The lever that moves the gate in our vacuum valve needs a fixed pivot under the housing's cover. Design the support that holds its pin.

The pin's axis lies 15.2 mm below the cover's underside, and this height must be exact, because it decides where the lever locks. The cover has a seat for the part, 31 × 16.5 mm and 1 mm deep, centred over the pin. The pin is 8 mm thick, with 16.5 mm between its head and its clip. The lever is 7.94 mm thick and ends in a 9 mm radius round the pin, from which it widens to 24 mm at 30 mm from the pin. It turns on a bush 9.3 mm long and swings 78 degrees, from level to steeply down.

An opening in the cover for the drive begins 19 mm from the pin's axis. The housing's walls are 25.4 mm apart. Allow for the actuator's full 3.1 kN on the pin, up or down. It works dry at 1e-10 mbar, is baked at 250 °C, and no gas may be trapped. We build 400 valves a year.

A fork holds the pin on both sides of the lever, so the pin isn't bent to one side. It is milled from 316L bar and welded to the cover, which avoids screw holes that would trap gas. The weld runs along the flanks only, so the foot can vent.

The fork is 16.4 mm wide, to fit between the pin's head and clip. Its slot of 9.56 mm gives the 9.3 mm bush 0.26 mm of end play, and two cheeks of 3.42 mm remain. Beside the 8 mm hole they carry 3,100 / (2 × 14 × 3.42) = 32 MPa. The slot reaches 11 mm above the pin and clears the lever's round end by 2 mm. At the fork's edge the level lever is already wider, and 0.8 mm remains. Above it, 5.2 mm of solid metal joins the cheeks, and the top 1 mm stands in the cover's seat.

The fork is 22 mm long and open at both ends, so the lever can swing. The hole is drilled and reamed only after welding, measured from the cover's underside, because welding would shift it and a reamer alone would follow the shifted hole.

CAD program (build123d, mm):

```python
"""Bracket. The origin is on the pin's axis, midway between the cheeks; y points up to the cover and z along the pin.
BODY_TOP and PIVOT are places in the whole valve, and serve only to give the pin's distance from the cover."""

from build123d import *

BODY_TOP = 535
GASKET_T = 1.21
BONNET_Z = BODY_TOP + GASKET_T
PIVOT = (75, 521)
LINK_T = 3.42
PIN_D = 8
FORK_W = 16.4
BRACKET_R = 11
BRACKET_SEAT = (31, FORK_W + 0.1, 4.2), 1

with BuildPart() as bracket:
    with BuildSketch():
        Circle(BRACKET_R)
        Rectangle(2 * BRACKET_R, BONNET_Z + BRACKET_SEAT[1] - PIVOT[1], align=(Align.CENTER, Align.MIN))
    extrude(amount=FORK_W / 2, both=True)
    Box(4 * BRACKET_R, 2 * BRACKET_R, FORK_W - 2 * LINK_T, mode=Mode.SUBTRACT)
    Hole(PIN_D / 2)

result = bracket.part
```
